This part closes the front of a patrol robot's hull against rain and carries the lamps and sensors there; it must come off for service. Heights are from the hull's underside and widths from its centre line. The open end measures 278 x 444 mm outside. Behind it, corner bars have M5 threads 128 mm to each side at heights of 34, 124, 180 and 410 mm, and a cross bar has two more at 70 mm to each side, 436 mm up. It holds two headlights with M20 stems (100 mm out, 59 mm up), a 0.23 kg stereo camera with M3 threads (30 mm out, 169 mm up) and a 12 x 6.5 mm cable plug on the centre line at 162 mm, and an inertial sensor with M3 threads (44.5 mm out, 243 mm up). We build 30 robots a year.

Everything on this face bolts through from one side or the other, so a flat plate does the job and no bend is needed. It is laser-cut from 3.04 mm 5052 in one pass, holes included, and powder coated black.

The outline matches the hull's 278 x 444 mm, with corners rounded by 1 mm. The plate covers the edges of walls and floor, and sealant under it closes the joint. Ten 5.5 mm holes pass the M5 screws and leave 0.25 mm all round for the welded hull's errors.

The headlight holes are 20.3 mm for the M20 stems, and the sensor holes 3.4 mm for M3. The camera's plug gets a 16 x 9 mm slot with rounded corners, so the cable can be unplugged from inside without taking the camera off.

The part in build123d (millimetres):

```python
"""Front plate. x runs across from the hull's centre line, y up from the ground, which lies 135 mm below the hull's underside; z = 0 is the inner face."""

from build123d import *

SHEET = 3.04
CLEAR = {3: 3.4, 4: 4.5, 5: 5.5, 6: 6.6, 8: 9, 10: 11}
HULL_Y = 139
HULL_LOW = 135
HULL_TOP = 579
IN_Y = HULL_Y - SHEET
BAR = 16  # square bars in the hull's corners
BAR_Y, BAR_Z = IN_Y - BAR / 2, HULL_TOP - BAR / 2
END_SCREW_Z = (169, 259, 315, 545)
END_BAR_SCREW_Y = (-70, 70)  # into the cross bar
LAMP_Y = 100
LAMP_Z = 194
LAMP_HOLE = 20.3
STEREO_Z = 304
STEREO_SCREW_Y = 30
STEREO_PORT = (16, 9)
STEREO_PORT_Z = -7
IMU_Y, IMU_Z = 44.5, 378


def cut_holes(holes):
    """The faces of round holes: x, y, diameter."""
    for x, y, d in holes:
        yield Pos(x, y) * Face(Wire.make_circle(d / 2))


def end_plate_outline(holes):
    screws = [(side * BAR_Y, z) for side in (-1, 1) for z in END_SCREW_Z] + [(y, BAR_Z) for y in END_BAR_SCREW_Y]
    with BuildSketch() as outline:
        with Locations((0, (HULL_LOW + HULL_TOP) / 2)):
            RectangleRounded(2 * HULL_Y, HULL_TOP - HULL_LOW, 1)
        add(list(cut_holes([(y, z, CLEAR[5]) for y, z in screws] + holes)), mode=Mode.SUBTRACT)
    return outline.sketch


def front_plate_outline():
    pairs = [(LAMP_Y, LAMP_Z, LAMP_HOLE), (STEREO_SCREW_Y, STEREO_Z, CLEAR[3]), (IMU_Y, IMU_Z, CLEAR[3])]
    with BuildSketch() as outline:
        add(end_plate_outline([(side * y, z, d) for y, z, d in pairs for side in (-1, 1)]))
        with Locations((0, STEREO_Z + STEREO_PORT_Z)):
            RectangleRounded(*STEREO_PORT, 3, mode=Mode.SUBTRACT)
    return outline.sketch


with BuildPart() as plate:
    extrude(front_plate_outline(), SHEET)

result = plate.part
```
